This is the back wall of a 250 mm wide, 1,000 mm high welding machine cabinet, and part of its frame. 300 are needed a year, for dry workshops. Positions are from the vertical centre line and the floor, with right as seen from the machine's front.

- It stands on a 3 mm base flange. Six rails end square on its inner face, 105 to 111 mm either side of centre, at heights of 67 to 147, 722 to 802 and 915 to 995 mm, and two angle bearers, 70 to 105 mm either side, at 585 to 620 mm.
- Side covers: M6 screws from outside at ±109.2 mm, heights 180, 522 and 880 mm.
- A removable hatch cover, 196 × 290 mm: M6 screws at ±89 mm, heights 695 and 875 mm.
- Behind the hatch, spanners must reach nuts on the centre line, 697 to 719 mm high and 53 mm inside.
- M25 cable gland: 70 mm right, 330 mm high.
- Two M6 eye bolts at ±41 mm, 169.5 mm high, each pulled inward with 155 N.
- Four M6 earth studs: 55 and 85 mm right, 240 and 270 mm high.

The panel has to stiffen the cabinet, take weld seams and offer ten threads to screws that come from outside. I use 3 mm S235 sheet, laser-cut and folded into a channel with 25 mm flanges. The flanges stiffen the long edges. It is 997 mm tall, which leaves room for the base flange.

An M6 thread cut in 3 mm sheet has only three turns, too few for covers that come off often. The ten screw places are therefore 8.7 mm holes for self-clinching nuts.

The hatch opening is 160 × 260 mm with 6 mm corners, centred 785 mm up. Its lower edge is 42 mm below the lowest nut, which gives a spanner room to swing. Its sides stay 4.7 mm clear of the clinch holes.

Eye bolts and earth studs pass through plain 6.6 mm holes with nuts, and the gland through a 25.5 mm hole. The panel is powder-coated after the cabinet is welded. The coat would insulate the earth studs, so a 14 mm circle round each of their holes is masked on the inner face, and a toothed washer under the nut grips the bare steel.

The model, in CadQuery:

```python
"""Rear panel."""

import math

import cadquery as cq

WIDTH = 250
HEIGHT = 1000
T = 3  # sheet of the cabinet, and its inside bend radius
RETURN = 25  # side flanges of the front and rear panels
HATCH_OPENING = (160, 260)
HATCH_Z = 785
HATCH_SCREWS = [(x * 89, y * 90) for x in (-1, 1) for y in (-1, 1)]
CLINCH_HOLE = 8.7  # for M6 self-clinching nuts
COVER_T = 1.2
SPACER_L = 15  # between a cover's face and the front panel's flange
COVER_X = WIDTH / 2 + SPACER_L
COVER_LAP_SCREW = 32
COVER_LAP_Z = (180, 522, 880)
PEDAL_Z = 87
PEDAL_TILT = 14
CHEEK_X = 37
CHEEK_T = 8
CRANK = 85
GLAND_AT = (70, 330)
GLAND_D = 25
EARTHS_AT = [(x, z) for z in (270, 240) for x in (85, 55)]
CRANK_EYE_Z = PEDAL_Z + CRANK * math.cos(math.radians(PEDAL_TILT))


def holes(points, d):
    """Cutters for through holes in the face of the panel."""
    return cq.Workplane("XY").pushPoints(points).circle(d / 2).extrude(T)


def panel_blank():
    """Folded channel, face on z = 0 and y up from the floor."""
    outside = (
        cq.Workplane("XY", origin=(0, T, 0))
        .box(WIDTH, HEIGHT - T, RETURN, centered=(True, False, False))
        .edges("|Y and <Z")
        .fillet(2 * T)
    )
    inside = (
        cq.Workplane("XY", origin=(0, T, T))
        .box(WIDTH - 2 * T, HEIGHT - T, RETURN, centered=(True, False, False))
        .edges("|Y and <Z")
        .fillet(T)
    )
    return outside.cut(inside)


def about(centre, points):
    return [(centre[0] + x, centre[1] + y) for x, y in points]


REAR_SCREWS = [(s * (COVER_X + COVER_T - COVER_LAP_SCREW), z) for s in (-1, 1) for z in COVER_LAP_Z] + about((0, HATCH_Z), HATCH_SCREWS)
EYES = [(s * (CHEEK_X + CHEEK_T / 2), CRANK_EYE_Z) for s in (-1, 1)]

hatch = (
    cq.Workplane("XY")
    .center(0, HATCH_Z)
    .rect(*HATCH_OPENING)
    .extrude(T)
    .edges("|Z")
    .fillet(6)
)

result = (
    panel_blank()
    .cut(hatch)
    .cut(holes([GLAND_AT], GLAND_D + 0.5))
    .cut(holes(EYES + EARTHS_AT, 6.6))
    .cut(holes(REAR_SCREWS, CLINCH_HOLE))
)
```
